- One of a pair that hangs a sonar head under the lid of a flooded well in a boat.
- Datum: the centre of the head's top, which is 180 x 140 mm. The head is titanium and weighs 8 kg.
- Each hanger uses two M6 threads in the head, 73 mm from the datum along its length and 22 mm to either side.
- The lid's flat underside is 206 mm above. There each hanger has two M6 points, 24 mm along and 22 mm to either side.
- The well is 200 x 160 mm inside.
- The sonar's lead rises 75 mm along and 55 mm to one side; its plug is 15 mm across.
- Load on each: 80 N down, in a 2 g snatch.
- Always wet with sea water. 20 a year, both alike.

The head's threads lie far out and the lid's points near the middle, so the hanger is a Z. Its foot turns outward on the head, where a key can reach the screws from above, and its top turns inward under the lid.

It sits in sea water against titanium, which would eat aluminium. Stainless 316 stands that, laser-cut, bent twice and passivated.

The sheet is 4 mm thick and 70 mm wide. The riser stands 50 mm from the datum, between the two rows of screws, which keeps both offsets short. From there to the lid's screws is 26 mm, so the bending stress is 80 x 26 / 187 mm³ = 11 MPa.

At 70 mm wide it holds screws 44 mm apart, which steadies the head against rolling, and leaves about 12 mm to the plug. The 6.6 mm holes give a little play for lining up the pair.

CAD program (CadQuery, mm):

```python
"""Sonar hanger."""

import cadquery as cq

SIDES = (-1, 1)  # starboard, port
CLEAR = {3: 3.4, 4: 4.5, 5: 5.5, 6: 6.6, 8: 9}  # clearance holes


def grid(x, y, dx, dy):
    return [(x + a * dx / 2, y + b * dy / 2) for a in SIDES for b in SIDES]


KEEL_Z, PLANK_T = 330, 10  # flat keel plank
FLOOR_Z = KEEL_Z + PLANK_T
WELL = (200, 160, 310)
WELL_RIM_T = 12
WELL_TOP = FLOOR_Z + WELL[2] + WELL_RIM_T
SONAR, SONAR_Z = (180, 140, 130), KEEL_Z - 4
HANGER_X, HANGER_W, HANGER_T, HANGER_R = (8, 50, 85), 70, 4, 5
HANGER_RISE = WELL_TOP - HANGER_T - SONAR_Z - SONAR[2]
HANGER_TOP, HANGER_FOOT = grid(0, 0, 48, 44), grid(0, 0, 146, 44)  # two hangers, back to back
stations = HANGER_X
rise = HANGER_RISE
width = HANGER_W
t = HANGER_T
r = HANGER_R
top_holes = [(HANGER_TOP[2:], CLEAR[6])]
foot_holes = [(HANGER_FOOT[2:], CLEAR[6])]

tip, riser, heel = stations
bracket = (
    cq.Workplane("XZ")
    .moveTo(heel, 0)
    .lineTo(riser + t / 2 + r, 0)
    .tangentArcPoint((-(r + t), r + t))
    .lineTo(riser - t / 2, rise - r)
    .tangentArcPoint((-r, r))
    .lineTo(tip, rise)
    .lineTo(tip, rise + t)
    .lineTo(riser - t / 2 - r, rise + t)
    .tangentArcPoint((r + t, -(r + t)))
    .lineTo(riser + t / 2, t + r)
    .tangentArcPoint((r, -r))
    .lineTo(heel, t)
    .close()
    .extrude(width / 2, both=True)
)
for holes, z in ((top_holes, rise), (foot_holes, 0)):
    for places, d in holes:
        bracket = bracket.cut(
            cq.Workplane("XY", origin=(0, 0, z)).pushPoints(places).circle(d / 2).extrude(t)
        )

result = bracket
```
